A gearbox with a rack pinion must be fixed to the wall of a gantry carriage, but their hole patterns don't match. This part goes between them.

Gearbox side:
- Nose Ø89.94, 28 mm long, in front of a 10 mm flange with four Ø9 holes on Ø120 at 45°. M8 × 25 screws of class 12.9 come from behind.
- The middle of the pinion's teeth lies 77.5 mm in front of the flange. The pinion is Ø62.4 and is already fitted.

Carriage side:
- Recess Ø130, 3.5 mm deep; four M10 screws on a 120 mm square, also from behind.
- The middle of the rack lies 52.5 mm in front of the wall.

Load: 7.2 kN across the pinion, in either direction. Coolant spray. Room: 160 mm square. 1,500 a year.

Pinion and rack line up only if the flange stands 77.5 - 52.5 = 25 mm behind the wall, so the plate is 25 mm thick.

The rack force tips the gearbox with 7.2 kN × 77.5 mm = 560 Nm. Two screws, 85 mm from the other two, hold it with 3.3 kN each, well within their preload. Strong M8 screws need strong threads, so the plate is of steel C45, tapped 17 mm deep; the screws reach 15 mm in. It is cut from plate by flame, milled all round and blackened.

The Ø90 bore takes the nose and passes over the pinion. A Ø129.94 pilot, 3 mm high, enters the carriage's recess without touching its floor. Bore and pilot are turned in one chucking, since their run-out would shift the pinion against the rack.

The outside is 145 mm square, which leaves 7 mm of steel beside the Ø11 holes.

The model, in FreeCAD:

```python
"""Mounting plate."""

from math import cos, radians, sin, tan
import FreeCAD as App
import Part
from FreeCAD import Vector

SLIP = 0.06
PITCH = {3: 0.5, 4: 0.7, 5: 0.8, 8: 1.25, 12: 1.75}
CLEAR = {3: 3.4, 4: 4.5, 5: 5.5, 8: 9, 10: 11, 12: 13.5}
PLATE_T = 25
NOSE_D = 90
NOSE_PCD = 120
PLATE, PLATE_CORNER, PLATE_HOLES, PLATE_PILOT_D, PLATE_PILOT_L = 145, 6, 120, 130, 3


def polar(radius, angle):
    return radius * cos(radians(angle)), radius * sin(radians(angle))


def circle_of(pcd, count, start=0):
    return [polar(pcd / 2, start + 360 * k / count) for k in range(count)]


def square_of(side):
    return [(sx * side / 2, sy * side / 2) for sx, sy in ((1, 1), (-1, 1), (-1, -1), (1, -1))]


def octagon(width, corner):
    """A square with its corners cut off."""
    a, b = width / 2, width / 2 - corner
    points = [(a, -b), (a, b), (b, a), (-b, a), (-a, b), (-a, -b), (-b, -a), (b, -a)]
    return Part.Face(Part.makePolygon([Vector(x, y, 0) for x, y in points + points[:1]]))


def tapped(d, depth, point, direction):
    """A blind thread from the point along the direction; the tap drill goes two pitches deeper."""
    core, drilled = d - PITCH[d], depth + 2 * PITCH[d]
    thread = Part.makeCylinder(d / 2, depth, point, direction)
    drill = Part.makeCylinder(core / 2, drilled, point, direction)
    tip = Part.makeCone(core / 2, 0, core / 2 / tan(radians(70)), point + direction * drilled, direction)
    return thread.multiFuse([drill, tip]).removeSplitter()


UP = Vector(0, 0, 1)
PLATE_THREAD = 17
PLATE_TOP = PLATE_T + PLATE_PILOT_L

plate = octagon(PLATE, PLATE_CORNER).extrude(Vector(0, 0, PLATE_T))
plate = plate.fuse(Part.makeCylinder((PLATE_PILOT_D - SLIP) / 2, PLATE_TOP))
plate = plate.cut(Part.makeCylinder(NOSE_D / 2, PLATE_TOP)).removeSplitter()

# Pilot and bore at the top, bore at the bottom
circles = [e for e in plate.Edges if isinstance(e.Curve, Part.Circle)]
plate = plate.makeChamfer(0.5, [e for e in circles if abs(e.CenterOfMass.z - PLATE_TOP) < 0.01])
circles = [e for e in plate.Edges if isinstance(e.Curve, Part.Circle)]
plate = plate.makeChamfer(1, [e for e in circles if abs(e.CenterOfMass.z) < 0.01])

for x, y in square_of(PLATE_HOLES):
    hole = Part.makeCylinder(CLEAR[10] / 2, PLATE_T, Vector(x, y, 0))
    sink = Part.makeCone(CLEAR[10] / 2, CLEAR[10] / 2 + 0.5, 0.5, Vector(x, y, PLATE_T - 0.5))
    plate = plate.cut(hole.fuse(sink))
for x, y in circle_of(NOSE_PCD, 4, 45):
    plate = plate.cut(tapped(8, PLATE_THREAD, Vector(x, y, 0), UP))

result = plate.removeSplitter()
Part.show(result)
```
